- Hub for a caddy wheel that rolls over wet tiles, gratings and door sills at walking pace.
- Datum: the tyre's middle plane; outward from the caddy is positive.
- Axle: fixed, stainless, 12 mm across.
- Inner side: a nylon spacer, 24 mm across, with its face at -15.5 mm.
- Outer side: a fixed steel washer, 24 mm across, at +11 mm.
- Tyre: soft thermoplastic rubber, 144 mm across and 32 mm wide. It must neither turn on the hub nor creep off sideways.
- Load: 175 N a wheel, with robot, control box and cable on board and the caddy tilted on its wheels.
- Chlorinated splashes, no greasing.
- 6,000 a year.

A polypropylene hub can run straight on the stainless axle, and thermoplastic rubber bonds to it when the tyre is moulded round it. That saves both a bearing and a fitting step.

The boss is 25.8 mm long, from -15.2 to +10.6 mm, which leaves 0.7 mm of end play. 175 N over 12 x 25.8 mm is 0.6 MPa, harmless at walking pace. The bore is 12.3 mm at its outer end and opens to 12.8 mm at the inner one, so that the core draws out.

The rim is 96 mm across and 31 mm wide. A ring 3 mm high runs round its middle; the rubber encloses it, so the tyre can't creep sideways, while the bond stops it from turning.

A 3 mm web joins boss and rim. Six ribs on each side, 2.4 mm thick and reaching 8 mm from the middle plane, stiffen it against side loads at sills. Ribs keep the walls thin, where a solid disc would cool slowly and sink. The mould parts at the middle ring.

The part in FreeCAD (millimetres):

```python
"""Wheel hub."""

import math

import FreeCAD as App
import Part
from FreeCAD import Vector

DRAFT = 1
AXLE_D = 12
WELL_X = 176
RIM_R = 48
WHEEL_X = 194
WHEEL_W = 32
WHEEL_AXLE_END = 205


def slab(x0, x1, y0, y1, z):
    return Part.makePolygon([Vector(x0, y0, z), Vector(x1, y0, z), Vector(x1, y1, z), Vector(x0, y1, z), Vector(x0, y0, z)])


def bar(x0, x1, width, z0, z1, draft):
    """A rib along x from z0 up to z1, which narrows by the draft on its way."""
    inset = (z1 - z0) * math.tan(math.radians(draft))
    foot = slab(x0, x1, -width / 2, width / 2, z0)
    top = slab(x0 + inset, x1 - inset, -width / 2 + inset, width / 2 - inset, z1)
    return Part.makeLoft([foot, top], True, True)


def lathe(corners):
    """A body of revolution about z through corners (r, z)."""
    points = [Vector(r, 0, z) for r, z in corners]
    face = Part.Face(Part.makePolygon(points + points[:1]))
    return face.revolve(Vector(0, 0, 0), Vector(0, 0, 1), 360)


HUB_BOSS = (WELL_X + 2.8 - WHEEL_X, WHEEL_AXLE_END - 0.4 - WHEEL_X)


def make_wheel_hub():
    half = WHEEL_W / 2 - 0.5
    rim = [(RIM_R + 3, 1.4), (RIM_R, 1.6), (RIM_R - 0.2, half), (RIM_R - 2.6, half), (RIM_R - 3, 1.5)]
    boss = [(9.4, 1.5), (9.2, HUB_BOSS[1]), (AXLE_D / 2 + 0.15, HUB_BOSS[1]), (AXLE_D / 2 + 0.42, HUB_BOSS[0]), (9.3, HUB_BOSS[0]), (9.5, -1.5)]
    hub = lathe(rim + boss + [(r, -z) for r, z in rim[::-1]])

    upper = bar(8, RIM_R - 2, 2.4, 1, 8, DRAFT)
    lower = upper.mirror(Vector(0, 0, 0), Vector(0, 0, 1))
    ribs = [
        rib.rotated(Vector(0, 0, 0), Vector(0, 0, 1), 20 + 60 * i)
        for i in range(6)
        for rib in (upper, lower)
    ]
    return hub.multiFuse(ribs).removeSplitter()


result = make_wheel_hub()
Part.show(result)
```
